A crawler of about 29 kg is let down a manhole by a hook that catches one stud on each side of its deck. Design the stud; 200 a year.

It screws into an M8 thread, 14 mm deep, in an upright aluminium wall. Take that wall's face as zero and measure outward. Below the stud the deck's flange sticks out to 32, its top 7 under the stud's axis. Above, a folded arm also reaches out to 32. The hook comes down outside both and must not slide off either way. Nothing should stand out past 60, or it could catch on the pipe.

Reckon with 150 N a stud, doubled for jerks. It is hosed down after each job and otherwise stays wet.

The hook has to pass outside everything at 32, so its neck runs from 35 to 45. The neck is 8 across, between a 12 body and a 16 head, and those two shoulders keep the hook in place. The head ends at 49.

That makes a long lever. With 300 N at the neck's outer end, the moment at the wall is 300 × 45 = 13,500 N mm. The 12 body sees about 80 MPa. It still leaves 1 mm above the flange.

The body's shoulder is pulled tight on the wall and takes the tilting, with the thread acting as a tie: 13,500 / 6 = 2,250 N, or 70 MPa in the 6.4 undercut. The undercut lets the shoulder seat fully. It must also stay tight: with a loose shoulder the undercut would take the whole moment in bending, 13,500 / 25.7 = 525 MPa, and give way. So the stud is screwed in with thread lock.

All of it is round, so it is turned from stainless 303 bar, which stands the wet. A slot 1.6 wide in the head takes a driver.

The model, in build123d:

```python
"""Lowering stud."""

import math
from build123d import *

CUT = Mode.SUBTRACT
PIN_THREAD = 12


def outline(points):
    """A closed wire through corners (u, v) or (u, v, radius)."""
    corners = []
    for before, here, after in zip(points[-1:] + points[:-1], points, points[1:] + points[:1]):
        p, radius = Vector(*here[:2]), here[2] if len(here) > 2 else 0
        a, b = (Vector(*before[:2]) - p).normalized(), (Vector(*after[:2]) - p).normalized()
        half = math.radians(a.get_angle(b)) / 2
        run = radius / math.tan(half)
        corners.append((p + a * run, p + (a + b).normalized() * (radius / math.sin(half) - radius), p + b * run) if radius else (p, None, p))
    edges = []
    for (start, middle, end), following in zip(corners, corners[1:] + corners[:1]):
        edges += [Edge.make_three_point_arc(start, middle, end)] if middle is not None else []
        edges.append(Edge.make_line(end, following[0]))
    return Wire(edges)


def box(u0, u1, v0, v1, radius=0):
    return [(u0, v0, radius), (u1, v0, radius), (u1, v1, radius), (u0, v1, radius)]


def on(axis, at):
    """The sketch plane across an axis: (y, z) across X, (x, z) across Y, (x, y) across Z."""
    return {"X": Plane.YZ.offset(at), "Y": Plane.XZ.offset(-at), "Z": Plane.XY.offset(at)}[axis]


def way(axis, sign=1):
    return Vector(*(sign * (axis == name) for name in "XYZ"))


def prism(sketch, axis, start, end, mode=Mode.ADD):
    """Extrudes a face or a list of corners from one station to another."""
    face = Face(outline(sketch)) if isinstance(sketch, list) else sketch
    return extrude(on(axis, start) * face, abs(end - start), dir=way(axis, math.copysign(1, end - start)), mode=mode)


def turned(profile, mode=Mode.ADD, axis="Z"):
    """Revolves corners (radius, station)."""
    plane = Plane.XZ if axis == "Z" else Plane((0, 0, 0), (0, 1, 0), (0, 0, -1))
    return revolve(plane * Face(outline(profile)), Axis((0, 0, 0), way(axis)), mode=mode)


def stepped(*steps, bore=0, lead=0.5, mouth=0):
    """The profile of a shaft from (diameter, from, to) steps; lead and mouth: the chamfers of its ends and of its bore."""
    points = [p for d, a, b in steps for p in ((d / 2, a), (d / 2, b))]
    points = [p for p in points if points.count(p) == 1]
    (r0, z0), (r1, z1) = points[0], points[-1]
    ends = ([(r0 - lead, z0), (r0, z0 + lead)], [(r1, z1 - lead), (r1 - lead, z1)]) if lead else ([(r0, z0)], [(r1, z1)])
    return [(bore / 2 + mouth, z0), *ends[0], *points[1:-1], *ends[1], (bore / 2 + mouth, z1), *[(bore / 2, z1 - mouth), (bore / 2, z0 + mouth)] * bool(mouth)]


GRIP_STUD = stepped((8, -PIN_THREAD, -2), (6.4, -2, 0), (12, 0, 35), (8, 35, 45), (16, 45, 49))  # the neck stands clear of the deck's flange and the folded arm

with BuildPart() as stud:
    turned(GRIP_STUD)
    prism(box(-9, 9, -0.8, 0.8), "Z", GRIP_STUD[-1][1] - 2, GRIP_STUD[-1][1], CUT)

result = stud.part
```
